Behind each main filter of an air shower is a box that spreads air from a round duct over the filter. Design the walls between its front and back plates. Two of these parts serve each box, and 800 are needed a year.

Datum: filter centre; x across, z up.

- Front and back plates are parallel and 151.4 apart. They are cut to follow the walls and are seam-welded to them.
- The filter window in the front plate spans ±288 in x and z.
- Air enters through a flat deck at z = -643, by a 98.4 mm hole at x = 0, about midway between the plates. The walls are welded to this deck.
- Free room: x within ±343, z up to 365.
- The air inside is unfiltered and the air outside is clean, so no seam may leak. Service pressure is 250 Pa; the leak test is at 1500 Pa.

Leaks come from seams, so I want few of them. One folded strip makes half the surround: foot, sloping hopper, upright side and half of the top. Its twin is the same part turned round, and the two meet in a single seam at the top middle.

The strip is 151.4 wide. It rises 30 from the deck at x = 70, clear of the duct hole, then slopes out to x = 300 at z = -345. It runs up to z = 300 and turns in to the middle. That clears the filter window by 11 at the sides and top and needs only three bends.

I use 0.91 mm DC01, laser-cut and folded. Bare steel welds without the pores that boiling zinc leaves; it is primed after the leak test. At 1500 Pa, a strip spanning 151 bends with 0.0015 x 151² / 8 = 4.3 N·mm per mm, or 31 MPa.

The model, in OpenSCAD:

```openscad
// Box side.

$fn = 96;

THIN = 0.91;
LIGHT = 1.21;
SHEET = 1.52;
CABINET = 380;
SEAT_W = 30;
SEAM_LOW = 662;
LOWER_DECK = SEAM_LOW + SEAT_W;
FILTER_Z = 1335;
FILTER_SEAT = 225;
BOX_BACK = CABINET - LIGHT;  // the box lies on the outer skin
BOX_SPAN = [FILTER_SEAT + SHEET, BOX_BACK - THIN];
BOX_HALF = 300;
HOPPER_TOP = -345;
HOPPER_HALF = 70;
HOPPER_NECK = 30;

function length(span) = span[1] - span[0];

// Unit normal to the left of the line from a to b.
function normal(a, b) = [a.y - b.y, b.x - a.x] / norm(b - a);

// Arc of one bend at depth d in the sheet; a and b are the normals before and after corner p.
function bend(p, a, b, t, d) =
    let (
        turn = atan2(cross(a, b), a * b),
        s = turn > 0 ? 2 * t : -t,  // from the near face to the bend's axis
        centre = p + (a + b) * s / (1 + a * b),
        steps = ceil($fn * abs(turn) / 360)
    )
    [for (k = [0 : steps])
        let (w = turn * k / steps)
        centre + (d - s) * [a.x * cos(w) - a.y * sin(w), a.x * sin(w) + a.y * cos(w)]];

// Line of the folded sheet at depth d from the near face.
function fold_line(points, t, d) =
    let (
        last = len(points) - 1,
        normals = [for (i = [0 : last - 1]) normal(points[i], points[i + 1])]
    )
    [
        points[0] + normals[0] * d,
        for (i = [1 : last - 1]) each bend(points[i], normals[i - 1], normals[i], t, d),
        points[last] + normals[last - 1] * d
    ];

// Section of a folded sheet. The points lie on one face with the metal to their left; inside radii are t.
module folded(points, t) {
    near = fold_line(points, t, 0);
    far = fold_line(points, t, t);
    polygon([each near, for (i = [len(far) - 1 : -1 : 0]) far[i]]);
}

// Half the outline of the filter box and its hopper, about the filter's middle.
function box_line() =
    let (foot = LOWER_DECK - FILTER_Z)
    [
        [HOPPER_HALF, foot],
        [HOPPER_HALF, foot + HOPPER_NECK],
        [BOX_HALF, HOPPER_TOP],
        [BOX_HALF, BOX_HALF]
    ];

module side() {
    rotate([90, 0, 0])
        linear_extrude(height = length(BOX_SPAN), center = true)
            folded([each box_line(), [0, BOX_HALF]], THIN);
}

side();
```
